Two folding propeller blades must be tied to a motor that turns at up to 4,500 rpm. This plate lies between motor and blades.

- Motor: a flat boss 42 mm across, with a 12 mm pilot and four M4 threads on a 30 mm circle. Beyond 23 mm radius the motor's top lies 3 mm below the boss.
- Blades: each pivots 36 mm from the shaft, opposite the other, on a bought screw with an 8 mm shoulder 16 mm long, then an M6 thread 11 mm long that starts with a 2.5 mm undercut.
- On the shoulder, from the plate up: 1 mm washer, 7 mm blade, 1 mm washer, a 2.28 mm strap that ties both screws' heads, and a spring washer needing 0.7 mm.
- Pull of each blade: 3.6 kN outward.
- Any strap must fit any plate. The strap's eyes are 8.03 H7, each within a 0.02 mm position zone.
- Outdoor use; 600 a year.

The stack on the shoulder takes 12 mm of its 16, and I use the other 4 by letting the shoulder into the plate. The strap holds the screw's head, so the seat takes about half of the 3.6 kN: 1.8 kN on 8 × 3.7 mm, below the 0.3 mm lead-in, is 61 MPa. Without the seat, that side load would fall on the undercut of the thread.

The plate is 12.7 mm 7075-T6. Below the seat and the undercut 6.2 mm of M6 thread is left. The screw's tip stands 2.3 mm out underneath, inside the 3 mm gap over the motor.

The outline is laser cut: 42 mm round over the boss, narrowing to ends of 13 mm radius round the pivots. Pilot, screw holes, threads and seats are then machined in one set-up, so each seat is in line with its thread. The finished seats are 8.03 H7 within a 0.02 mm position zone, which lets any strap go on any plate. Bare 7075 corrodes outdoors, so the plate is black anodised last, 15 µm thick. About a third of that coat grows outward, 5 µm on each wall, so a seat bored to 8.03 H7 could end 0.01 mm too small. The seats are therefore bored 0.01 mm larger, and measured after anodising. The model shows the finished size.

The model, in CadQuery:

```python
"""Hub plate. A seat takes the shoulder of each blade screw, so that the blade's pull bears on 8 mm of steel and not on the thread's neck."""

import cadquery as cq

SIDES = (1, -1)

CLEAR = {3: 3.4, 4: 4.5, 5: 5.5, 6: 6.6}
HUB_T = 12.7
HUB_SCREW_R = 15
HUB_D = 42
HUB_END_R = 13
HUB_PILOT = 12
BLADE_PIVOT = 36
BLADE_EYE = 8
SHOULDER_SEAT = 4
STRAP_EYE = BLADE_EYE + 0.03  # finished size; the seats are bored 0.01 larger before anodising

BLADE_PIVOTS = [(s * BLADE_PIVOT, 0) for s in SIDES]

plate = (
    cq.Workplane("XY")
    .slot2D(2 * BLADE_PIVOT + 2 * HUB_END_R, 2 * HUB_END_R)
    .extrude(HUB_T)
    .union(cq.Workplane("XY").circle(HUB_D / 2).extrude(HUB_T))
)
plate = (
    plate.edges("|Z")
    .edges(cq.selectors.BoxSelector((-HUB_D / 2, -HUB_D / 2, 0), (HUB_D / 2, HUB_D / 2, HUB_T)))
    .fillet(HUB_END_R)
)

plate = (
    plate.faces(">Z").workplane(origin=(0, 0, 0))
    .hole(HUB_PILOT)
    .faces(">Z").workplane(origin=(0, 0, 0))
    .polarArray(HUB_SCREW_R, 45, 360, 4)
    .hole(CLEAR[4])
    .faces(">Z").workplane(origin=(0, 0, 0))
    .pushPoints(BLADE_PIVOTS)
    .cboreHole(6, STRAP_EYE, SHOULDER_SEAT)
)

# Chamfers at the mouths of the seats
plate = (
    plate.faces(">Z")
    .edges("%CIRCLE")
    .filter(lambda e: abs(e.radius() - STRAP_EYE / 2) < 1e-3)
    .chamfer(0.3)
)

result = plate
```
